Each side of a tracked mover has an opening inside the track's loop, and mud and hands should stay out of it. Please design the cover.

Take the middle of four fixed standoffs as datum. They stand at ±393 mm lengthwise and ±46 mm in height, with flat 16 mm ends and M6 threads 11 mm deep. The track's inner face runs 103 mm above and below the datum. It turns round the ends at the same radius, about points 569 mm one way and 547 mm the other.

Behind the cover, M12 bolt heads reach to within 1 mm of the standoffs' end plane, at heights up to 54 mm from the datum. The track's outer edge lies 12.5 mm outside that plane, and nothing may stand out past it.

The cover comes off whenever the track is tensioned. The machine is over its mass target. 120 a year.

Mass and 120 a year point to sheet: 2 mm aluminium 5052, laser-cut and folded on the brake. The blank has round ends like the track's loop and is 1,306 mm long. Folded, it is 201 mm high, which leaves at least 2.5 mm to the rubber above and below.

One end is longer than the other. Where the track turns about the 547 mm point its inner face lies at 650 mm, and the cover stops 642 mm from the datum. About the 569 mm point the inner face lies at 672 mm. There 642 mm would leave a 30 mm gap that lets in mud and a hand, right where the track runs round, so this end reaches 664 mm. Both ends leave 8 mm.

The cover therefore goes on only one way round: turned end for end, its long end would overlap the track by 14 mm. Its upper and lower halves are alike, so one cover serves both sides of the machine.

A flat sheet of this length would flap. Two folds of 15°, along the top and bottom, bring the edges 12 mm inward and stiffen it.

The bolt heads decide where the folds may start. They reach 54 mm from the middle and almost touch the standoffs' plane, so the middle band stays flat for 110 mm, 55 each way.

Four 6.6 mm holes take M6 screws. The outer face lies 2 mm outside the standoffs, and the screw heads still stay well within the track's edge. Four screws are quick to undo when the track needs tension.

The model, in OpenSCAD:

```openscad
// Side cover. A round-ended blank, folded back above and below a flat band; its outer face is z = 0.

$fn = 360;
eps = 0.01;

SIDES = [-1, 1];
CLEAR_6 = 6.6;
AXIS_Z = 136.5;
COVER_T = 2;
COVER_BEND = 2;
SIDE_COVER_Y = 6;
SIDE_COVER_L = 1306;
SIDE_COVER_SHIFT = -11;  // from the middle of the screws to the blank's middle: the track turns further out at the -x end
SIDE_BAND = 110;
SIDE_FLAT_H = 202;
SIDE_ANGLE = 15;
SIDE_SCREWS = [for (a = SIDES, b = SIDES) [SIDE_COVER_Y + a * 393, AXIS_Z + b * 46]];

band = SIDE_BAND / 2;
axis = -COVER_T - COVER_BEND;
half_length = (SIDE_COVER_L - SIDE_FLAT_H) / 2 + sqrt(pow(SIDE_FLAT_H / 2, 2) - pow(band, 2));
bend_steps = 12;

module blank() {
    hull()
        for (s = SIDES)
            translate([s * (SIDE_COVER_L - SIDE_FLAT_H) / 2, 0])
                circle(d = SIDE_FLAT_H);
}

module flat_band() {
    translate([0, 0, -COVER_T])
        linear_extrude(COVER_T)
            difference() {
                intersection() {
                    blank();
                    square([SIDE_COVER_L + 2, SIDE_BAND], center = true);
                }
                for (p = SIDE_SCREWS)
                    translate([p[0] - SIDE_COVER_Y - SIDE_COVER_SHIFT, p[1] - AXIS_Z])
                        circle(d = CLEAR_6);
            }
}

// One side of the bend's section, run eps into the flats at both ends
function bend_arc(r) = concat(
    [[-eps, r]],
    [for (i = [0 : bend_steps])
        let (a = SIDE_ANGLE * i / bend_steps) [r * sin(a), r * cos(a)]],
    [[r * sin(SIDE_ANGLE) + eps * cos(SIDE_ANGLE), r * cos(SIDE_ANGLE) - eps * sin(SIDE_ANGLE)]]
);

module bend() {
    inner = bend_arc(COVER_BEND);
    translate([0, band, axis])
        rotate([90, 0, 90])
            linear_extrude(2 * half_length, center = true)
                polygon(concat(
                    bend_arc(COVER_BEND + COVER_T),
                    [for (i = [len(inner) - 1 : -1 : 0]) inner[i]]
                ));
}

module facet() {
    translate([0, band, axis])
        rotate([-SIDE_ANGLE, 0, 0])
            translate([0, -band, COVER_BEND])
                linear_extrude(COVER_T)
                    intersection() {
                        blank();
                        translate([-SIDE_COVER_L / 2, band])
                            square([SIDE_COVER_L, SIDE_FLAT_H]);
                    }
}

module cover() {
    flat_band();
    for (m = [0, 1])
        mirror([0, m, 0]) {
            bend();
            facet();
        }
}

translate([SIDE_COVER_SHIFT, 0, 0])  // the middle of the screws is x = 0
    cover();
```
